Background: the tail of an underwater vehicle is a welded aluminium frame under a thin, tapering skin. Six of these members run lengthwise, carry the tail's weight and hold the skin.

Positions are measured aft from the base ring's aft face, radii from the vehicle's axis.
- Starts on that face. Ends on the bulkhead's forward face at 896 mm.
- Passes a 12 mm ring at 646 to 658 mm, which can be slotted.
- Skin outside radius: 365 mm up to 296, 358 at 516, 334 at 716, 287 at 916. The skin is 6 mm thick.
- M6 × 16 skin screws at 116, 356, 596 and 881 mm, square to the skin.
- Foam blocks inside leave 45 mm of depth under the skin's inner face.
- End load in a 2 g lift: 6 kN, push or pull.
- Sea water. Yearly need: 36.

The outer edge must follow a curved skin. Laser cutting gives that curve directly in 6061-T6 plate, where a bar would have to be bent and checked. The edge runs 0.3 mm inside the skin.

Plate 15 mm thick leaves 4.5 mm on each side of an M6 thread tapped into the edge. The member is 40 mm deep. Under 6 kN its section sees 6,000 / (15 × 40) = 10 MPa of plain push or pull. Between base ring and slotted ring the curve stands up to 12 mm off the straight line, which adds up to 6,000 × 12 / (15 × 40² / 6) = 18 MPa of bending. That makes 28 MPa, and little more beside a screw hole. The rest of its strength is there for further bending between the rings, and for welds, beside which 6061 loses more than half its yield.

Both ends are cut square to the axis and butt against base ring and bulkhead. The four skin holes are drilled in a jig once the frame is welded, so weld shrinkage doesn't move them.

The model, in FreeCAD:

```python
"""Tail longeron. x runs forward along the vehicle's axis, with the base ring's aft face at x = -884; y is the radius."""

import math
import FreeCAD as App
import Part
from FreeCAD import Vector

BODY_R = 365
SKIN = 6
TAIL_LINE = [(-2400, 85), (-2200, 155), (-2000, 223), (-1800, 287), (-1600, 334), (-1400, 358), (-1180, BODY_R)]
TAIL_SLOPE = 0.35
AFT_SEAM = -850
FLANGE_T = 22
WEB = 12
BULKHEAD = 20
TAIL_WEB = 15
LONGERON_DEPTH = 40
HUB_X = -1800
PITCH = 1  # M6


def spline(points):
    curve = Part.BSplineCurve()
    curve.interpolate(
        Points=points,
        InitialTangent=Vector(1, TAIL_SLOPE, 0).normalize(),
        FinalTangent=Vector(1, 0, 0),
    )
    return curve


def meridian(depth=0):
    """Tail as a curve in XY, depth under the skin."""
    outer = spline([Vector(x, y, 0) for x, y in TAIL_LINE])
    edge = outer.toShape()
    length = outer.length()
    steps = [math.sin(k * math.pi / 80) for k in range(38)] + [1]
    points = []
    for t in steps:
        u = outer.parameterAtDistance(t * length, outer.FirstParameter)
        points.append(edge.valueAt(u) + edge.tangentAt(u).cross(Vector(0, 0, depth)))
    return spline(points)


stations = meridian().toShape().discretize(401)


def radius_at(x):
    if x >= stations[-1].x:
        return BODY_R
    k = next(k for k, p in enumerate(stations) if p.x > x)
    a, b = stations[k - 1], stations[k]
    return a.y + (b.y - a.y) * (x - a.x) / (b.x - a.x)


def band(outer, inner, x0, x1, thickness):
    """The wall between two depths under the skin, from x0 to x1."""
    top, bottom = meridian(outer), meridian(inner)
    end = Part.makePolygon([
        top.EndPoint,
        Vector(x1, BODY_R - outer, 0),
        Vector(x1, BODY_R - inner, 0),
        bottom.EndPoint,
    ])
    start = Part.makeLine(bottom.StartPoint, top.StartPoint)
    outline = Part.Face(Part.Wire([top.toShape()] + end.Edges + [bottom.toShape(), start]))
    whole = outline.extrude(Vector(0, 0, thickness))
    keep = Part.makeBox(x1 - x0 + 100, 2 * BODY_R, 3 * thickness, Vector(x0, -1, -thickness))
    return whole.common(keep)


def tapped(x, size, length, grip=0):
    """For a screw of that length, which first passes through grip."""
    out = Vector(radius_at(x - 2) - radius_at(x + 2), 4, 0).normalize()
    seat = Vector(x, radius_at(x), TAIL_WEB / 2) - out * grip
    down = out * -1
    d = size - PITCH
    tap_depth = length - grip + 2 * PITCH
    depth = tap_depth + 2 * PITCH
    lead = 2
    return [
        Part.makeCylinder(size / 2, tap_depth + lead, seat + out * lead, down),
        Part.makeCylinder(d / 2, depth, seat, down),
        Part.makeCone(d / 2, 0, 0.3 * d, seat + down * depth, down),
    ]


FRAME_DEPTH = SKIN + 0.3
TAIL_BASE = AFT_SEAM - FLANGE_T - WEB

TAIL_SCREW_X = (-1765, -1000, -1240, -1480)

piece = band(FRAME_DEPTH, FRAME_DEPTH + LONGERON_DEPTH, HUB_X + BULKHEAD, TAIL_BASE, TAIL_WEB)
for x in TAIL_SCREW_X:
    for cutter in tapped(x, 6, 16, SKIN):
        piece = piece.cut(cutter)

result = piece
Part.show(result)
```
